Carries the washable cloth of a window cleaning robot and goes on a driven wheel by hand. Datum: wheel axis, z = 0 at the glass.

- Cloth: 3 mm thick, made for a disc 125 mm across between z = 3 and 12.5; its elastic hem closes to 104 mm on top.
- Wheel rim: 48 mm radius, top edge at z = 13.6. Underside at z = 6.6.
- Wheel ribs: 24, evenly spaced, 1.2 mm wide, lower edges at z = 3.5 out to radius 42.4, then at 5.7 to radius 44. The gaps between them are open up to z = 11.6.
- A 1.5 mm sponge ring, radii 44.3 to 48.4, seals against the wheel's underside and needs a 1 mm gap.
- The chassis begins at z = 16.
- Suction must act on a circle at least 105 mm across; it presses with up to 40 N.
- Torque: 2.4 N m peak, both ways.
- On at any angle, on and off with under 50 N.
- Wet use; 200,000 a year; mould without slides.

Going on and off by hand asks for springy arms, so the ring is moulded in ABS. Six arms, about 5.5 mm wide and 1.1 mm thick, bend over 8.4 mm. Their barbs overlap the rim by 0.45 mm, which takes 3 × 2,200 × 0.61 / 8.4³ × 0.45 = 3 N each. With slopes of 30° on and 45° off, I estimate 30 N and 40 N, to be tested.

Six dogs fill gaps between the ribs with 0.25 mm play a side. Their pointed tops turn the ring into place. At peak torque each carries 2.4 / (6 × 0.042) = 9.5 N.

Only a land from 58 mm radius outward presses the cloth; inside it the ring is 0.7 mm higher, so suction acts on 116 mm. Forty-eight pips, 0.8 mm high, grip the cloth's back.

A ledge at z = 5.6 carries the sponge and stops the wheel. Slits through it let the mould form the barbs without slides, and the sponge covers them. Eighteen radial ribs stiffen the ring.

The part in build123d (millimetres):

```python
"""Cloth ring."""

from functools import cache
from math import radians, tan
from build123d import *

PAD_D = 131
PAD_H = 15.5
PAD_EDGE_R = 5
PAD_SIDE_R = 30
DRAFT = 1
PIN_DRAFT = 0.5
CLOTH_T = 3
RIM_R = 48
WHEEL_TOP_Z = 13.6
WHEEL_RIBS = 24
RIB_T = 1.2
LAND_R, LAND_RELIEF, LEDGE_R, LEDGE_Z, RING_TOP_Z = 58, 0.7, 42.8, 5.6, 12
PIPS, PIP_R, PIP_H = 48, 59.2, 0.8
SNAPS, SNAP_W, SNAP_T, SNAP_PLAY, SNAP_TOP_Z, BARB = 6, 5, 1, 0.15, 15.2, 0.6
DOG_R, DOG_PLAY, DOG_FLANK_Z, DOG_TOP_Z = 41, 0.25, 6.2, 11.2


def peg(d, tip, root, draft=PIN_DRAFT):
    """A round boss or core pin on the Z axis: d across at its tip, growing toward its root."""
    length = abs(root - tip)
    seat = Plane((0, 0, tip), x_dir=(1, 0, 0), z_dir=(0, 0, root - tip))
    if not draft:
        return Solid.make_cylinder(d / 2, length, seat)
    return Solid.make_cone(d / 2, d / 2 + length * tan(radians(draft)), length, seat)


def stack(outline, rows):
    """A solid ruled through one outline, grown by so much at each height: rows of (z, growth)."""
    return Solid.make_loft([Pos(0, 0, z) * outline(grow).faces()[0].outer_wire() for z, grow in rows], ruled=True)


def drafted(outline, tip, root, grow=0, draft=DRAFT):
    """A prism that has the outline's size at its tip and widens toward its root."""
    return stack(outline, sorted([(tip, grow), (root, grow + abs(root - tip) * tan(radians(draft)))]))


def oblong(x0, x1, y0, y1, r=0):
    """The outline of a rectangle between these limits, with round corners."""
    def outline(grow):
        with BuildSketch() as plan:
            with Locations(((x0 + x1) / 2, (y0 + y1) / 2)):
                Rectangle(x1 - x0 + 2 * grow, y1 - y0 + 2 * grow)
            if r:
                fillet(plan.vertices(), r + grow)
        return plan.sketch
    return outline


def pad_body(t=0):
    """The round-edged disc of a pad, t under the cloth's outer face."""
    with BuildPart() as disc:
        with BuildSketch(Plane.XZ) as section:
            with Locations((0, PAD_H / 2)):
                Rectangle(PAD_D / 2 - PAD_SIDE_R, PAD_H - 2 * t, align=(Align.MIN, Align.CENTER))
            with Locations((PAD_D / 2 - PAD_SIDE_R, PAD_H / 2)):
                Circle(PAD_SIDE_R - t)
                Rectangle(PAD_D, PAD_H - 2 * t, mode=Mode.INTERSECT)
            fillet(section.vertices().group_by(Axis.X)[-1], PAD_EDGE_R - t)
        revolve(axis=Axis.Z)
    return disc.part


RING_R = PAD_D / 2 - CLOTH_T
SNAP_R = RIM_R + SNAP_PLAY
BARB_Z = WHEEL_TOP_Z + BARB - SNAP_PLAY


def barb_room():
    """The taper of one snap arm, carried down through the ledge."""
    return drafted(oblong(SNAP_R - 1.4, RIM_R + 3, -SNAP_W / 2, SNAP_W / 2), SNAP_TOP_Z, 0, -0.1, 3.5)


def dog():
    """Fills the slot between two ribs of the wheel; its pointed top turns the ring into place from any angle."""
    foot = CLOTH_T + LAND_RELIEF
    with BuildPart() as tooth:
        for r in (DOG_R - 1, LEDGE_R + 1):
            half = r * tan(radians(180 / WHEEL_RIBS)) - RIB_T / 2 - DOG_PLAY
            with BuildSketch(Plane.YZ.offset(r)) as gable:
                Polygon((-half, foot), (half, foot), (half - 0.05, DOG_FLANK_Z), (0, DOG_TOP_Z), (0.05 - half, DOG_FLANK_Z), align=None)
                fillet(gable.vertices().sort_by(Axis.Y)[-1], 0.4)
        loft(ruled=True)
        add(peg(2 * LEDGE_R, DOG_TOP_Z, foot, DRAFT), mode=Mode.INTERSECT)
        add(peg(2 * DOG_R, foot, DOG_TOP_Z, DRAFT), mode=Mode.SUBTRACT)
    return tooth.part


@cache
def make_cloth_ring():
    """Six dogs in the wheel's slots turn it. Six snap arms of 3 N each hold it: 30 N put it on, and 40 N pull it off"""
    relief, trough = CLOTH_T + LAND_RELIEF, LEDGE_Z - LAND_RELIEF
    with BuildPart() as snap:  # 30 degrees to go on, 45 to come off
        with BuildSketch(Plane.XZ.rotated((0, 0, -15))):
            Polygon((SNAP_R, LEDGE_Z), (SNAP_R + SNAP_T + 0.15, LEDGE_Z), (SNAP_R + SNAP_T - 0.05, SNAP_TOP_Z), (SNAP_R - 0.1, SNAP_TOP_Z),
                    (SNAP_R - BARB, BARB_Z + 0.25), (SNAP_R - BARB, BARB_Z), (SNAP_R - 0.08, BARB_Z - BARB + 0.08), align=None)
        revolve(axis=Axis.Z, revolution_arc=30)
        add(barb_room(), mode=Mode.INTERSECT)
    with BuildPart() as ring:
        with BuildSketch(Plane.XZ):  # only the outer land presses the cloth, so that suction acts on all within it
            Polygon((SNAP_R, relief), (LAND_R - 1.5, relief), (LAND_R, CLOTH_T), (RING_R + 1, CLOTH_T), (RING_R + 1, 10.4), (RING_R - 1.7, 10.4),
                    (RING_R - 1.8, 6), (RING_R - 2.9, trough), (LAND_R - 0.5, trough), (LAND_R - 2, LEDGE_Z), (SNAP_R + 1.6, LEDGE_Z),
                    (SNAP_R + 1.5, RING_TOP_Z), (SNAP_R + 0.1, RING_TOP_Z), (SNAP_R, LEDGE_Z), align=None)
        revolve(axis=Axis.Z)
        with PolarLocations(0, SNAPS), PolarLocations(0, 3, 15, 30, endpoint=True):
            add(drafted(oblong(SNAP_R + 1, RING_R - 1.3, -0.55, 0.55), RING_TOP_Z, trough - 0.2, draft=0.6))
        add(pad_body(CLOTH_T), mode=Mode.INTERSECT)
        with PolarLocations(0, SNAPS):
            add(drafted(oblong(RIM_R - 2, RIM_R + 3, -SNAP_W / 2 - 2, SNAP_W / 2 + 2), LEDGE_Z, PAD_H), mode=Mode.SUBTRACT)
            add(snap.part)
        with BuildPart():  # ledge for the rim seal, with a slit under each barb
            add(Pos(0, 0, relief) * flat_ring(2 * SNAP_R, 2 * LEDGE_R, LEDGE_Z - relief))
            with PolarLocations(0, SNAPS):
                add(barb_room(), mode=Mode.SUBTRACT)
        with PolarLocations(0, SNAPS, 1.5 * 360 / WHEEL_RIBS):
            add(dog())
        with PolarLocations(PIP_R, PIPS):  # pips that sink into the cloth's back and turn it
            add(peg(0.6, CLOTH_T - PIP_H, CLOTH_T, 30))
    return ring.part


def flat_ring(outer, inner, thickness):
    with BuildPart() as ring:
        with BuildSketch():
            Circle(outer / 2)
            Circle(inner / 2, mode=Mode.SUBTRACT)
        extrude(amount=thickness)
    return ring.part


result = make_cloth_ring()
```
